Each steered wheel of a rover hangs on an 11.98 mm steel pin that turns in a steel housing's web. The web is 3.2 mm thick with a 14 mm bore, and a thrust bearing's washer lies flat on either face. Those bearings take weight and tilting; your part centres the pin and takes the wheel's side push, 200 N when the wheel is blocked. The motion is slow, 90 degrees either way, in grease. The reducer above allows little wander, so keep the play to a few hundredths of a millimetre. Make four a year.

The bore and the pin leave a wall of 1 mm, and the washers allow no flange. The push is small: 200 N on 12 × 2.7 mm is 6 MPa. Phosphor bronze carries that at slow speed in grease, and doesn't seize on the steel pin.

I make it 3.0 mm long, 0.1 short of each face of the web, so the thrust washers bear on the steel and never on the bronze. The outside is 14.03 mm, a press fit in the web. Pressing closes a thin bush, so the bore gets its final 12.01 mm afterwards and leaves 0.03 mm of play on the diameter.

It is turned, bored and parted off the bar. A 0.3 mm chamfer at one end, inside and out, leads it into the web and guides the pin.

The model, in CadQuery:

```python
"""Kingpin bush, on the pin's axis. z = 0 is the ground under the wheel; the housing's web lies from z = 236.8 to 240."""

import cadquery as cq

END_PLAY = 0.1  # between machined faces that must not bear
UNIT_GAP = 0.8
BEAM_Z = (224, 236)
KINGPIN_D = 12
WEB_T, KINGPIN_BUSH = 3.2, 14
WEB_Z = (BEAM_Z[1] + UNIT_GAP, BEAM_Z[1] + UNIT_GAP + WEB_T)

CLOSE = 0.01  # off the radius of a seat that carries torque
KINGPIN_R, KINGPIN_BUSH_Z = KINGPIN_D / 2 - CLOSE, (WEB_Z[0] + END_PLAY, WEB_Z[1] - END_PLAY)
KINGPIN_BUSH_FIT = 0.015  # on the radius: tight in the web, free on the kingpin; its bore is sized after pressing

result = (
    cq.Workplane("XY", origin=(0, 0, KINGPIN_BUSH_Z[0]))
    .circle(KINGPIN_BUSH / 2 + KINGPIN_BUSH_FIT)
    .circle(KINGPIN_R + KINGPIN_BUSH_FIT)
    .extrude(KINGPIN_BUSH_Z[1] - KINGPIN_BUSH_Z[0])
    .faces(">Z")
    .edges()
    .chamfer(0.3)
)
```
